- Carries the front or rear pair of swinging wheel arms of a field robot, and ties them to a battery tray and the deck.
- Datum: x across from the middle, y along from the axle, z above the ground.
- Arm pivots: M4 screws along y at x = ±28, z = 62. Each clamps a sleeve 65.8 mm long by its ends.
- Bump stop: a 4 mm thick horn on each arm, within y = ±17, needs an edge at x = ±35, z = 99 to 101. Droop stop: a tail needs a flat underside at z = 99.
- Tray: M3 screws at x = ±50, z = 70 and 90.
- Deck: M3 pillars on z = 101 at x = ±50, y = 25 on the outer side.
- Load: 75 N up at one wheel, 88 mm outboard of its pivot; 174 N on the bump edge.
- Leads and small parts get tied on later.
- Outdoors, dust. 20 a year.

Two walls and a top that all take screws make a U, so I cut it from 2 mm 5052-H32 sheet by laser and bend it twice.

The walls stand 66 mm apart inside. The 65.8 mm sleeve lets the M4 screw pull them in by 0.2 mm and clamp it. They reach down to z = 53, which leaves almost 7 mm of metal under each pivot hole. Below z = 76 they taper from 120 to 80 mm.

A notch 25 mm deep and 40 mm wide in each end of the top lets the arm's horn through. Its inner edge lies at x = 35 and is the bump stop: 174 N on 4 x 2 mm is 22 MPa, far below yield. The top beside it stays flat for the droop stop.

The tray and deck screws fall on a grid of 4 mm holes at 10 mm pitch, which also takes ties and later additions. The holes are symmetrical, so one piece serves both ends.

The part in build123d (millimetres):

```python
"""End section."""

import math
from build123d import *

AXLE_Z = 62
PIVOT_X = 28
PIN_PLAY = 0.2
FIN_Y = 13
FIN_T = 4
MANDREL_D = 22
MIDDLE_SPRING = (4, 14, 4.4, 850, 7)  # on the middle axle's arms, which this section does not carry: wire, mean coil radius, pitch, degrees wound, degrees of preload
STUD_LEVER = 48
SPRING_EYE_FLOOR = 3.5
SHEET, BEND_R, GRID, GRID_D = 2, 2, 10, 4
SECTION_L, SECTION_W, SECTION_TOP = 120, 70, 101
WALL_KNEE, WALL_FOOT, WALL_FOOT_HALF = 76, 53, 40
NOTCH_X, NOTCH_W, CORNER_R = 35, 40, 5
TRAY_SCREWS = [(x, z) for x in (-50, 50) for z in (70, 90)]
M4_CLEAR = 4.3
PRINT_PLAY = 0.3
Y = Vector(0, 1, 0)


def aim(at, out, along=None):
    """A place whose z axis points out."""
    return Location(Plane(at, x_dir=along, z_dir=out))


def span(half, pitch=GRID):
    """Evenly spaced values from -half to half."""
    return [-half + k * pitch for k in range(round(2 * half / pitch) + 1)]


def block(xs, ys, zs, mode=Mode.ADD):
    """Adds a box between the given limits to the part being built, or cuts it away."""
    with Locations((sum(xs) / 2, sum(ys) / 2, sum(zs) / 2)):
        Box(abs(xs[1] - xs[0]), abs(ys[1] - ys[0]), abs(zs[1] - zs[0]), mode=mode)


def perforate(plane, holes, depth):
    """Cuts the holes (u, v, diameter) of a plane through depth on both sides of it."""
    add([Solid.make_cylinder(d / 2, 2 * depth, Plane(plane.from_local_coords((u, v, -depth)), z_dir=plane.z_dir)) for u, v, d in holes], mode=Mode.SUBTRACT)


def clear_of(grid, special):
    """The special holes, and the grid holes that leave a web beside them."""
    return special + [(u, v, GRID_D) for u, v in grid if all(math.hypot(u - a, v - b) > (d + GRID_D) / 2 + SHEET for a, b, d in special)]


def channel(plane, width, back, edge):
    """The section of a sheet bent to a U: outside width, height of its back and of its edges."""
    way = math.copysign(1, edge - back)
    with BuildSketch(plane) as section:
        for inset, mode in ((0, Mode.ADD), (SHEET, Mode.SUBTRACT)):
            with Locations((0, back + way * 100)):
                RectangleRounded(width - 2 * inset, 200 - 2 * inset, BEND_R + SHEET - inset, mode=mode)
        with Locations((0, (back + edge) / 2)):
            Rectangle(width, abs(edge - back), mode=Mode.INTERSECT)
    return section.sketch


PIN_L = SECTION_W - 2 * SHEET - PIN_PLAY
HOUSING_W = PIN_L - 2 * PRINT_PLAY
COIL_AT = Vector((MANDREL_D + MIDDLE_SPRING[0]) / 2 - MIDDLE_SPRING[1], -(FIN_Y + FIN_T + HOUSING_W / 2) / 2, 0)  # the middle of that spring's coil, from its arm's pivot


def coil_ends(spring):
    """Where the wire leaves a left-hand coil about z, and which way: first below, then above."""
    _, radius, pitch, wrap, _ = spring
    half = wrap / 360 * pitch / 2
    return (Vector(radius, 0, -half), Y), (Vector(radius, 0, half).rotate(Axis.Z, -wrap), (-Y).rotate(Axis.Z, -wrap))


def stud_place():
    """Where the middle axle's section has a stud for that spring, from the arm's pivot. No hole is cut for it here."""
    root, way = coil_ends(MIDDLE_SPRING)[1]
    at = root + way * STUD_LEVER + way.rotate(Axis.Z, 90) * (MIDDLE_SPRING[0] / 2 + SPRING_EYE_FLOOR)
    return aim((COIL_AT.X + at.X, SHEET - SECTION_W / 2, at.Y), Y, (way.X, 0, way.Y))


STUD = stud_place()
SECTION_TOP_HOLES = [(x, y, GRID_D) for x in span(50) for y in span(25) if abs(x) < NOTCH_X or abs(y) > NOTCH_W / 2]


def section_wall_holes(middle):
    """(x, z, diameter) in the wall at +y; the other wall is this one turned half round."""
    pivots = [(x, AXLE_Z, M4_CLEAR) for x in (-PIVOT_X, PIVOT_X)]
    if middle:
        return pivots + [(x, z, GRID_D) for x, z in TRAY_SCREWS] + [(-PIVOT_X - STUD.position.X, AXLE_Z + STUD.position.Z, M4_CLEAR)]
    return clear_of([(x, z) for x in span(50) for z in (70, 80, 90)], pivots)


middle = False

half = SECTION_L / 2
with BuildPart() as section:
    extrude(channel(Plane.YZ, SECTION_W, SECTION_TOP, WALL_FOOT), amount=half, both=True)
    with BuildSketch(Plane.XZ):
        Polygon((-WALL_FOOT_HALF, WALL_FOOT), (WALL_FOOT_HALF, WALL_FOOT), (half, WALL_KNEE), (half, SECTION_TOP), (-half, SECTION_TOP), (-half, WALL_KNEE), align=None)
    extrude(amount=SECTION_W, both=True, mode=Mode.INTERSECT)
    for side in (-1, 1):
        block((side * NOTCH_X, side * half), (-NOTCH_W / 2, NOTCH_W / 2), (SECTION_TOP - SHEET, SECTION_TOP), Mode.SUBTRACT)
    fillet([e for e in section.edges().filter_by(Axis.Z) if abs(e.center().X) > half - 1 and abs(e.center().Y) < NOTCH_W / 2 + 1], CORNER_R)
    perforate(Plane.XY.offset(SECTION_TOP), SECTION_TOP_HOLES, SHEET)
    for side in (-1, 1):
        perforate(Plane.XZ.offset(-side * SECTION_W / 2), [(side * x, z, d) for x, z, d in section_wall_holes(middle)], SHEET)

result = section.part
```
